Two of these members join the front and rear castings of a 60 kg drone. The castings' faces stand 420 mm apart, and from each a tongue 20.7 mm wide and 45.8 mm high reaches into the member, with a blend of 3 mm at its root. From the front face, upright M5 bolts pass the tongues at 14, 36, 384 and 406 mm. On the sides, measured from mid-height, a load cell bolts on at 280 and 300 mm, 14 mm up, through 7 x 25 mm spacers that take the clamping. A cable duct is screwed on at 105 and 315 mm, 15 mm down. Brackets for the folded arms take 4.2 mm tapping screws at 27 mm, 5 and 16 mm up, and at 371 mm, 5 and 16 mm down. At full thrust the bending reaches 210 N m near the load cell. The yearly need is 40,000, for wet outdoor use.

A closed section suits both the bending and the tongues, which plug into it. The spacers set a width of 25 mm. With 2 mm walls that leaves 21 mm inside, 0.15 mm a side round the tongue, and a height of 50 mm leaves 46.

At the load cell's holes the section modulus is about 2,990 mm³, so 210 N m gives 70 MPa. That is far below the yield of 6061-T6, and leaves room for the stress round the holes.

I saw the beam from box section to 414 mm. The 3 mm left at each end clears the blend at the tongue's root. All cross holes go through both walls, so one beam serves left and right. They are 7.1 mm for the spacers and 3.3 mm as pilots for the tapping screws, and the upright holes are 5.5 mm. Without the spacers, the load cell's screws would squeeze the thin walls together. Anodising follows the drilling.

CAD program (CadQuery, mm):

```python
"""Side beam, along y. The front casting's face lies at y = -270 and the rear one's at y = 150; z = 0, the deck's plane, is at mid-height."""

import cadquery as cq

BEAM_W = 25
BEAM_H = 50
BEAM_WALL = 2
BEAM_FRONT, BEAM_REAR = -270, 150
TONGUE_HOLES = (14, 36)
TONGUE_BLEND = 3
BEAM_BOLTS = [BEAM_FRONT + y for y in TONGUE_HOLES] + [BEAM_REAR - y for y in TONGUE_HOLES]
DUCT_SCREWS, DUCT_SCREW_Z = (-165, 45), -15
CELL_BOLTS = (10, 30)
CELL_BOLT_Z = 14
CRUSH_D = 7
# an arm and its fold
FRONT = dict(root=(222, -370), heading=-29, rise=-1, fold=117)
REAR = dict(root=(185, 225), heading=38, rise=1, fold=125)
ARM_SLOPE = 12  # of the tube against the deck
PIN_Y = 36
FOLD_LEAN = 6
ROOT_BOLT_X = 99
ROOT_PAD = 24
FACE_SIDE = -26
STUD_REACH = 17
KEEPER_SCREWS = (-5, -16)
PILOT = {2.9: 2.3, 4.2: 3.3}
X, Y, Z = (1, 0, 0), (0, 1, 0), (0, 0, 1)


def shift(x, y):
    return cq.Location((x, y, 0))


def turn(axis, angle):
    return cq.Location((0, 0, 0), axis, float(angle))


def hinge_place(span):
    """The left arm's fold on the deck. The rear left root lies upside down."""
    return shift(*span["root"]) * turn(Z, span["heading"]) * turn(X, 180 if span["rise"] == 1 else 0)


def root_place(span):
    """The pin leans, so that the front arms fold under the rear ones."""
    return hinge_place(span) * shift(0, FACE_SIDE) * turn(X, -FOLD_LEAN) * shift(0, -FACE_SIDE)


def folded_tube(span):
    tube_place = turn(Y, ARM_SLOPE) * turn(X, FOLD_LEAN)
    return root_place(span) * shift(0, PIN_Y) * turn(Z, span["fold"]) * shift(0, -PIN_Y) * tube_place


def stud_ball(span):
    """Where the left arm's ball stud lies on the deck when the arm is folded."""
    ball = (folded_tube(span) * shift(ROOT_BOLT_X, ROOT_PAD + STUD_REACH)).toTuple()[0]
    return cq.Vector(*(round(size, 1) for size in ball))


def across(points, d):
    """Drilled through, so that one beam serves both sides."""
    return cq.Workplane("YZ").pushPoints(points).circle(d / 2).extrude(BEAM_W, both=True)


length = BEAM_REAR - BEAM_FRONT - 2 * TONGUE_BLEND
end = cq.Workplane("XZ", origin=(0, BEAM_REAR - TONGUE_BLEND, 0))
bore = (
    end.rect(BEAM_W - 2 * BEAM_WALL, BEAM_H - 2 * BEAM_WALL)
    .extrude(length)
    .edges("|Y")
    .fillet(1)
)

bolts = (
    cq.Workplane("XY")
    .pushPoints([(0, y) for y in BEAM_BOLTS])
    .circle(5.5 / 2)
    .extrude(BEAM_H, both=True)
)
cell_bolts = [(y, CELL_BOLT_Z) for y in CELL_BOLTS]
screws = [(y, DUCT_SCREW_Z) for y in DUCT_SCREWS]
screws += [(stud_ball(span).y, span["rise"] * z) for span in (FRONT, REAR) for z in KEEPER_SCREWS]

beam = (
    end.rect(BEAM_W, BEAM_H)
    .extrude(length)
    .edges("|Y")
    .fillet(BEAM_WALL + 1)
    .cut(bore)
    .cut(bolts)
    .cut(across(cell_bolts, CRUSH_D + 0.1))
    .cut(across(screws, PILOT[4.2]))
)

result = beam
```
